- Hides the rods, tube and leads on a small lifting arm that carries a dispensing nozzle; rides with it, 71 mm up and down.
- Datum: middle of two M3 threads, 12 mm apart vertically, in the arm's left face; x right, y rearward, z up, in mm.
- Arm head: x 0 to 39, y −25 to 8, z ±12.
- A flat plate already closes the right side: outer face x 40.5, from y −15.7 to 66, top at z 25.3.
- A 9 mm conduit with the tube and leads comes up from below and leaves through the top at (15.4, 28), in a split grommet for a 12 mm hole.
- A fixed housing begins at y 69.
- The nozzle's guard slides up from below, x −3 to 42, y −28 to 0, and must be stopped at z −78.
- Splashes. 60 a year.

The cover goes on from the front, so rear and bottom stay open. It is laser-cut from 1.5 mm 5052 sheet, which bends well and is light on a small lift. Then it is tumbled, folded and powder-coated.

Front, left side and lid come from one blank: 42.5 mm wide, 96 mm deep and 105 mm high. The right flange is only 14 mm deep and meets the side plate with a 0.3 mm seam. Two sides of 96 mm, only 42.5 mm apart, would leave no room for the brake's punch.

The lid is bent back from the front and lies over the sides, so splashes run off outside. It carries the 12 mm hole for the grommet. Two pan screws in the left side hold the cover.

Inside, the cover is 39.5 mm wide, 0.5 mm wider than the arm head. The powder on both faces takes some 0.15 mm of that, and 0.35 mm stays free; a cover of just 39 mm would bind on the arm. So the right flange and the lid's right edge stand 0.5 mm proud of the side plate.

The lower edge lies at z −78 and serves as the guard's stop. The rear ends 3 mm before the fixed housing.

CAD program (build123d, mm):

```python
"""Arm cover. The brief's datum lies at (-133.5, 0, 334) here; the axes point the same way."""

import math
from dataclasses import dataclass, replace
from functools import cache
from build123d import *

FRONT = (0, -1, 0)
SIDES = (-1, 1)
ADD, CUT = Mode.ADD, Mode.SUBTRACT
SHEET, BEND_R = 1.5, 1.5
CONDUIT_D = 9
CLIP_WALL = 0.6
HOSE_WAY = 12
ARM_Z = (322, 346)
ARM_WEB_X = (-113, -105)
ARM_COVER_X, ARM_COVER_Y, ARM_COVER_Z, HOSE_AT = (-135, -93), (-30, 66), (256, 361), (ARM_WEB_X[0] - CLIP_WALL - CONDUIT_D / 2, 28)


def facing(way, points):
    """Places whose z axis points along way."""
    return [Location(Plane(p, z_dir=way)) for p in points]


def about(middle, half):
    return middle - half, middle + half


def prism(axis, span, corners, mode=ADD):
    """Extrudes an outline along x, y or z. A corner is (u, v) on the other two axes, or (u, v, radius)."""
    low, high = sorted(span)
    plane = {"x": Plane.YZ.offset(low), "y": Plane.XZ.offset(-high), "z": Plane.XY.offset(low)}[axis]
    with BuildSketch(plane) as outline:
        Polygon(*[corner[:2] for corner in corners], align=None)
        for u, v, *radius in corners:
            if radius and radius[0]:
                fillet(outline.vertices().sort_by_distance((u, v, 0))[0], radius[0])
    extrude(outline.sketch, amount=high - low, dir=plane.z_dir, mode=mode)


def slab(x, y, z, mode=ADD, radius=0, axis="z"):
    """A block between limits, with its edges along axis rounded."""
    span, u, v = {"x": (x, y, z), "y": (y, x, z), "z": (z, x, y)}[axis]
    prism(axis, span, [(u[0], v[0], radius), (u[1], v[0], radius), (u[1], v[1], radius), (u[0], v[1], radius)], mode)


def turned(profile, places=(Location(),), mode=ADD):
    """Revolves a profile of (radius, z) about the z axis of each place."""
    solid = Solid.revolve(Face(Wire.make_polygon([(r, 0, z) for r, z in profile])), 360, Axis.Z)
    add([solid.moved(place) for place in places], mode=mode)


def bored(d, depth, places, lead_in=0):
    """Flat-bottomed or through holes, from each place down."""
    mouth = [(d / 2 + lead_in, 0), (d / 2, -lead_in)] if lead_in else [(d / 2, 0)]
    turned([(0, 0), *mouth, (d / 2, -depth), (0, -depth)], places, CUT)


def hexagon(across_flats, z, mode=ADD):
    with BuildSketch(Plane.XY.offset(z[0])) as section:
        RegularPolygon(across_flats / 2, 6, major_radius=False)
    extrude(section.sketch, amount=z[1] - z[0], mode=mode)


def trimmed(corners, point, keep):
    """What is left of a flat outline on one side of a bend's tangent line."""
    left = []
    for a, b in zip(corners, corners[1:] + corners[:1]):
        from_a, from_b = (a - point).dot(keep), (b - point).dot(keep)
        if from_a >= 0:
            left.append(a)
        if from_a * from_b < 0:
            left.append(a + (b - a) * (from_a / (from_a - from_b)))
    return left


def folded(thickness, radius, outward, *panels):
    """Bent sheet through its sharp outside corners. Each flange starts with the edge along which it is bent."""
    panels = [[Vector(p) for p in panel] for panel in panels]
    normals, flats, bends = [Vector(outward)], [list(panel) for panel in panels], []
    for child, (a, b, *_) in enumerate(panels[1:], 1):
        parent = next(k for k in range(child) if all(abs((p - panels[k][0]).dot(normals[k])) < 1e-3 for p in (a, b)))
        along = (b - a).normalized()
        middles = [sum(panels[k], Vector()) / len(panels[k]) - a for k in (parent, child)]
        back, onward = [(m - along * m.dot(along)).normalized() for m in middles]
        axis, angle = onward.cross(back).normalized(), 180 - back.get_angle(onward)
        normals.append(normals[parent].rotate(Axis((0, 0, 0), axis), angle))
        to_centre = -(radius + thickness) if onward.dot(normals[parent]) < 0 else radius
        setback = abs(to_centre) * math.tan(math.radians(angle / 2))
        for k, way in ((parent, back), (child, onward)):
            flats[k] = trimmed(flats[k], a + way * setback, way)
        bends.append((parent, child, a, along, back, onward, setback, to_centre, axis, angle))
    for flat, normal in zip(flats, normals):
        extrude(Face(Wire.make_polygon(flat)), amount=thickness, dir=-normal)
    for parent, child, a, along, back, onward, setback, to_centre, axis, angle in bends:
        ends = [[(p - a).dot(along) for p in flats[k] if abs((p - a).dot(way) - setback) < 1e-4]
                for k, way in ((parent, back), (child, onward))]
        root, through = a + back * setback, normals[parent] * -thickness
        p, q = root + along * max(map(min, ends)), root + along * min(map(max, ends))
        revolve(Face(Wire.make_polygon([p, q, q + through, p + through])), Axis(root + normals[parent] * to_centre, axis), angle)


CAP, SUNK, PAN, GRUB = "ISO4762", "ISO10642", "ISO7045", "ISO4026"
METRIC = {2: (0.4, 1.6, 2.4, 3.8, 4, 1.6, 1.5), 2.5: (0.45, 2.05, 2.9, 4.5, 5, 2.1, 2), 3: (0.5, 2.5, 3.4, 5.5, 5.6, 2.4, 2.5),
          4: (0.7, 3.3, 4.5, 7, 8, 3.1, 3), 5: (0.8, 4.2, 5.5, 8.5, 9.5, 3.7, 4)}


@dataclass(frozen=True)
class Screws:
    """Like screws: each place lies where the head bears, with its z axis toward the driver."""
    standard: str
    d: float
    length: float
    places: list

    def on(self, *frames):
        return replace(self, places=[f * place for f in frames for place in self.places])

    def copies(self):
        return [place * make_screw(self.standard, self.d, self.length) for place in self.places]


def cleared(screws, counterbore=0, bevel=0):
    """Clearance holes, counterbored or countersunk by so much above the bearing face. A counterbore's rim may be bevelled."""
    _, _, hole, head, *_ = METRIC[screws.d]
    if screws.standard == SUNK:
        mouth = [(0, counterbore), (1.12 * screws.d + counterbore, counterbore), (hole / 2, hole / 2 - 1.12 * screws.d)]
    elif counterbore:
        r = head / 2 + 0.5
        rim = [(r + bevel, counterbore), (r, counterbore - bevel)] if bevel else [(r, counterbore)]
        mouth = [(0, counterbore), *rim, (r, 0), (hole / 2, 0)]
    else:
        mouth = [(0, 0), (hole / 2, 0)]
    turned([*mouth, (hole / 2, -screws.length), (0, -screws.length)], screws.places, CUT)


HOSE_GROMMET = Pos(*HOSE_AT, ARM_COVER_Z[1])
ARM_COVER_SCREWS = Screws(PAN, 3, 6, [p for s, x in zip(SIDES, ARM_COVER_X) for p in facing((s, 0, 0), [(x, 0, z) for z in about(sum(ARM_Z) / 2, 6)])])


def channel(x, front, rears, z):
    """The panels of an upright cover: its front, and a side to each of the rears."""
    return [[(x[0], front, z[0]), (x[1], front, z[0]), (x[1], front, z[1]), (x[0], front, z[1])],
            *[[(u, front, z[0]), (u, front, z[1]), (u, rear, z[1]), (u, rear, z[0])] for u, rear in zip(x, rears)]]


def lidded(x, front, rears, z, lid):
    """An upright cover whose lid is bent back from the front and lies over its sides."""
    face, *sides = channel(x, front, rears, (z[0], z[1] - SHEET - 0.2))
    face = [face[0], face[1], (x[1], front, z[1]), (x[0], front, z[1])]
    folded(SHEET, BEND_R, FRONT, face, *sides, [(x[0], front, z[1]), (x[1], front, z[1]), *[(u, v, z[1]) for u, v in lid]])


ARM_SEAM_Y = ARM_COVER_Y[0] + 14
ARM_PLAY = 0.5  # between arm head and right flange; the powder takes some 0.15 of it


@cache
def make_screw(standard, d, length):
    _, _, _, cap, pan, pan_h, key = METRIC[d]
    r = d / 2
    heads = {CAP: [(r, 0), (cap / 2, 0), (cap / 2, 0.9 * d), (0.45 * cap, d), (0, d)],
             PAN: [(r, 0), (pan / 2, 0), (pan / 2, 0.45 * pan_h), (0.29 * pan, pan_h), (0, pan_h)],
             SUNK: [(r, -0.62 * d), (1.12 * d, 0), (0, 0)], GRUB: [(r, 0), (0, 0)]}
    top = heads[standard][-1][1]
    with BuildPart() as screw:
        turned([(0, -length), (0.38 * d, -length), (r, 0.12 * d - length), *heads[standard]])
        if standard == PAN:
            cross = about(0, 0.09 * d), about(0, 0.45 * d)
            slab(*cross, (top - 0.45 * d, top), CUT)
            slab(*cross[::-1], (top - 0.45 * d, top), CUT)
        else:
            hexagon({CAP: key, SUNK: 0.65 * d, GRUB: d / 2}[standard], (top - 0.45 * d, top), CUT)
    return screw.part


(left, right), (front, rear) = ARM_COVER_X, ARM_COVER_Y
right += ARM_PLAY
with BuildPart() as cover:
    lidded((left, right), front, (rear, ARM_SEAM_Y), ARM_COVER_Z, [(right, rear), (left, rear)])
    bored(HOSE_WAY, SHEET, [HOSE_GROMMET])
    cleared(ARM_COVER_SCREWS)

result = cover.part
```
